A service opening in the side of a laboratory instrument gives access to its circuit breaker, fuses and the screws of their rail. It needs a cover that only a tool can remove.
- Opening: 116 mm wide, 126 mm high, corner radius 8 mm, in a flat painted steel wall, which is earthed by a stud of its own. All places are from its centre.
- Four M3 nuts are fixed in the wall, 39 mm to either side and 69 mm above and below.
- The wall stays flat for 81 mm toward the front, where its rounded corner begins.
- Live parts at 120 V lie behind, so the cover must be earthed and leave no gap for a finger or a loose wire.
- It carries only its own weight, in dry indoor air.
- 40 are needed a year.

A flat plate is enough here, because the wall round the opening is flat and nothing loads it. I make it 140 × 150 mm, which laps the opening by 12 mm on every side and still ends 11 mm short of the wall's rounded corner. Lying on the outside, it leaves no straight way in to the live parts.

The four nuts fall in the middle of the upper and lower laps, 6 mm from the plate's edge. Their holes are 3.4 mm for M3 screws. The corners are rounded to 8 mm, like those of the opening.

The material is 1.5 mm DC01, laser cut without a bend and powder coated. The paint is masked at the screws: they and the wall's nuts then earth the cover without a wire that someone could forget to put back.

The model, in build123d:

```python
"""Hatch cover. Behind it lie the breaker, the fuses and all screws of the rail."""

from build123d import *

X, Y, Z = Vector(1, 0, 0), Vector(0, 1, 0), Vector(0, 0, 1)
CUT = Mode.SUBTRACT
CLEAR = {2.5: 2.9, 3: 3.4, 4: 4.5, 5: 5.5, 6: 6.6}
SHEET = 1.5
HATCH = (116, 126)
HATCH_LAP = 12
HATCH_SCREWS = (78, 138)


def on(point, way, across=None):
    """A place whose z points along way."""
    across = across or (Y if abs(way.X) > 0.9 else X)
    return Plane(point, across - way * across.dot(way), way).location


def corners(wide, high, centre=(0, 0)):
    return [(centre[0] + u * wide / 2, centre[1] + v * high / 2) for u in (-1, 1) for v in (-1, 1)]


def at_z(z, places):
    return [Vector(x, y, z) for x, y in places]


def oblong(wide, high, radius=0, centre=(0, 0)):
    with BuildSketch() as sketch:
        with Locations(centre):
            RectangleRounded(wide, high, radius) if radius else Rectangle(wide, high)
    return sketch.sketch


def pad(sketch, start, end, plane=Plane.XY, mode=Mode.ADD):
    """Extrudes a sketch between two heights over a plane."""
    extrude(plane.offset(start) * sketch, end - start, dir=plane.z_dir, mode=mode)


def rod(points, way, d, length, mode=Mode.ADD):
    with Locations(*[on(p, way) for p in points]):
        Cylinder(d / 2, length, align=(Align.CENTER, Align.CENTER, Align.MIN), mode=mode)


def drill(points, way, d, depth=SHEET):
    rod(points, way, d, depth, CUT)


with BuildPart() as cover:
    pad(oblong(HATCH[0] + 2 * HATCH_LAP, HATCH[1] + 2 * HATCH_LAP, 8), 0, SHEET)
    drill(at_z(0, corners(*HATCH_SCREWS)), Z, CLEAR[3])

result = cover.part
```
